Two hot-air blowers hang on a wall at the back of an oven, with the wheels in the hot plenum in front and the motors in cool air behind. Please design that wall.

Datum: on its front face, midway between the side walls and 169 mm above the oven floor, z up.
- Blowers: axes at x ±110, z 0. Each weighs 4.5 kg, and has a 140 mm wheel, a 144 mm insulated plug that fills the hole through wall and wool, and a round 178 mm flange fixed by four M5 studs on a 114 mm square. Blower and wheel must draw out together to the rear.
- Side walls: 503.6 mm apart. Four 4.2 mm tapping screws, driven from inside, bite in them 13 mm behind the datum at z −41 and 104.
- Height: from the oven floor at z −169 to an insulation casing at z 200. Two 4.2 mm tapping screws hold the casing's rear lip to this wall at x ±180, z 190.
- In front: 30 mm of wool.

We build 1,500 ovens a year.

With 9 kg of running motors on it, this wall is 2 mm thick. It is 430 stainless, laser cut and folded.

- **Wheel holes:** 146 mm, so a 140 mm wheel passes with 3 mm all round, and the 144 mm plug with 1 mm. The blower's 178 mm flange covers the hole again.
- **Studs:** eight 5 mm holes for M5 studs pressed into the sheet, so a blower is changed from the rear with nuts alone. About 5 mm of metal is left between a stud's hole and the wheel hole.
- **Sides:** 20 mm flanges folded rearward stiffen the sheet and carry the fixings to the side walls. Their holes are 4.5 mm, clear of the threads.
- **Height:** 368 mm, from the floor to 1.2 mm below the casing.
- **Casing screws:** 3.2 mm pilot holes, since these screws bite in this wall.

The part in OpenSCAD (millimetres):

```openscad
// Motor wall.

$fn = 96;

T = 1.2;
THICK = 2;
CLEAR = 4.5;
PILOT = 3.2;
SMALL_STUD = 5;
SLIP = 0.3;
WIDTH = 509;
SIDE = WIDTH / 2 - T - SLIP;
INNER = SIDE - T;
DEPTH = 20;
MID = 326;  // the tunnel's middle and clear height
TUNNEL = 338;
FLOOR_Z = MID - TUNNEL / 2;
ROOF_Z = MID + TUNNEL / 2;
WOOL = 30;
WALL_TOP = ROOF_Z + T + WOOL;
PLENUM_W = 440;
WHEEL_HOLE = 146;
FINGER_X = PLENUM_W / 4;
BOTH = [-1, 1];
EPS = 0.01;

BLOWERS = [for (s = BOTH) [s * FINGER_X, 0]];
WALL_SCREWS = [for (z = [285, 430]) [13, z - MID]];
CASING_SCREWS = [for (s = BOTH) [s * 180, WALL_TOP - 10 - MID]];
BLOWER_STUDS = [for (b = BLOWERS, i = BOTH, j = BOTH) b + [i, j] * 114 / 2];

// Round bars through these points, reaching both ways from the plane.
module holes(points, d, reach) {
    for (p = points)
        translate(p)
            cylinder(d = d, h = 2 * reach, center = true);
}

// Tray section with bottom corners of radius r, open edge at y = top.
module section(r, top) {
    x = INNER - 2 * THICK;
    hull() {
        for (s = BOTH)
            translate([s * x, 2 * THICK])
                circle(r);
        translate([-x - r, 2 * THICK])
            square([2 * (x + r), top - 2 * THICK]);
    }
}

module wall() {
    difference() {
        translate([0, 0, FLOOR_Z - MID])
            linear_extrude(WALL_TOP - T - FLOOR_Z)
                difference() {
                    section(2 * THICK, DEPTH);
                    section(THICK, DEPTH + EPS);
                }

        rotate([90, 0, 0]) {
            holes(BLOWERS, WHEEL_HOLE, 12, $fn = 288);
            holes(BLOWER_STUDS, SMALL_STUD, 12);
            holes(CASING_SCREWS, PILOT, 12);
        }
        rotate([90, 0, 90])
            holes(WALL_SCREWS, CLEAR, WIDTH);
    }
}

wall();
```
